Dirty wash water collects in a flat tank under a vehicle's deck, and this part forms two of the tank's four sides. Origin: the tank's middle, on top of its floor plate.

The lid is 720 (x) by 500 (y) and lies at z = 175. A 3 mm wall already closes the sides at x = −360 and y = +250; its ends stop at y = −250 and x = +357. You close y = −250 and x = +360.

Two hose tails are welded to the outside of the y = −250 side:
- the inlet, 25 bore, at x = −105, z = 140;
- the pump's suction, 9 bore, at x = 240, z = 30.

An overflow holds the water at 161 deep. It contains detergent and grit, and the grit should stay behind. The tank must be tight for years without paint inside. 12 a year.

Water with detergent and no paint inside calls for stainless steel 304. I make both sides from one 3 mm sheet, laser-cut and folded once: 717 along x, 500 along y and 175 high. With the matching wall, the tank then has two upright seams to weld instead of four. The long side ends at x = −357, against the other wall's inner face, so the seam is an outside corner that can be reached.

The load is small. Water 161 mm deep pushes on the long side with ½ × 9,810 × 0.161² × 0.717 = 91 N. The 3 mm is there for welding without burning through.

The two holes are cut in the flat at the bores of their tails, 25 and 9, so each tail's shoulder lies on the sheet and is welded round outside. The suction hole's lower edge is 25.5 mm above the floor, which leaves room for grit to settle.

The model, in CadQuery:

```python
"""Waste tank front."""

import cadquery as cq

TANK_T = 3
SPIGOT_BORE = 9
DRAIN_BORE = 25
WASTE_TANK = ((720, 500, 175), [(-105, 140, DRAIN_BORE), (240, 30, SPIGOT_BORE)])


def tank_wall(tank):
    w, l, h = tank[0]
    x, y, t = w / 2, l / 2, TANK_T
    r = t
    bend = r + t
    wall = (
        cq.Workplane("XY")
        .moveTo(t - x, -y)
        .lineTo(x - bend, -y)
        .tangentArcPoint((x, bend - y), relative=False)
        .lineTo(x, y)
        .lineTo(x - t, y)
        .lineTo(x - t, bend - y)
        .tangentArcPoint((x - bend, t - y), relative=False)
        .lineTo(t - x, t - y)
        .close()
        .extrude(h)
    )
    for u, z, bore in tank[1]:
        wall = wall.cut(cq.Workplane("XZ").center(u, z).circle(bore / 2).extrude(l))
    return wall


def make_waste_tank_front():
    return tank_wall(WASTE_TANK)


result = make_waste_tank_front()
```
